In the middle of a field robot's hitch truss stands one upright that ties the tool's upper link to the frame. Heights are from its foot.

- Stand on a horizontal chord 50 mm wide, whose top has a 10 mm vent hole that opens into the upright.
- Carry two lugs on its sides at 130 mm; they need 50 mm between them for the upper link's ball.
- Take a diagonal brace, 50 mm square, on each side at 315 mm.
- Take a plate 116 mm high on its front face, centred at 455 mm, which holds the forward rails.
- Take two 30 mm square struts on its rear face, centred at 547 and 723 mm and sloping 19°.
- Withstand a fore-and-aft bending moment of 2.5 kN m at the foot.
- Be closed at the top by a welded cap.
- Outdoors, painted; 2 a year.

I choose S355 square tube, 50 × 50 × 3, sawn square. Its width is exactly the gap that the upper link's lugs need, so they lie flat on its sides and need no spacers. It also matches the chord below and the braces beside it.

Bending governs the wall: 2.5 kN m / 7790 mm³ = 321 N/mm², if the braces give no help. That is below the 355 yield, but with little room for shocks. A 2.5 mm wall has a section modulus of 6780 mm³ and would reach 369, past yield, so I keep 3 mm.

The length follows from the upper rear strut. Its sloping cut reaches 16 mm above its centre, to 739 mm, and the mast ends at 740. There are no holes, since all neighbours are welded on and the chord's hole lets hot air out while the cap is welded.

CAD program (OpenSCAD, mm):

```openscad
// Mast.

$fn = 96;

wall = 3;
strut = 50; // side of braces and diagonals
length = 740;
eps = 0.1;

module rounded_square(side, r) {
    offset(r) square(side - 2 * r, center = true);
}

// A length of hollow section.
module hollow_section(side, wall, length) {
    difference() {
        linear_extrude(length) rounded_square(side, 2 * wall);
        translate([0, 0, -eps])
            linear_extrude(length + 2 * eps) rounded_square(side - 2 * wall, wall);
    }
}

hollow_section(strut, wall, length);
```
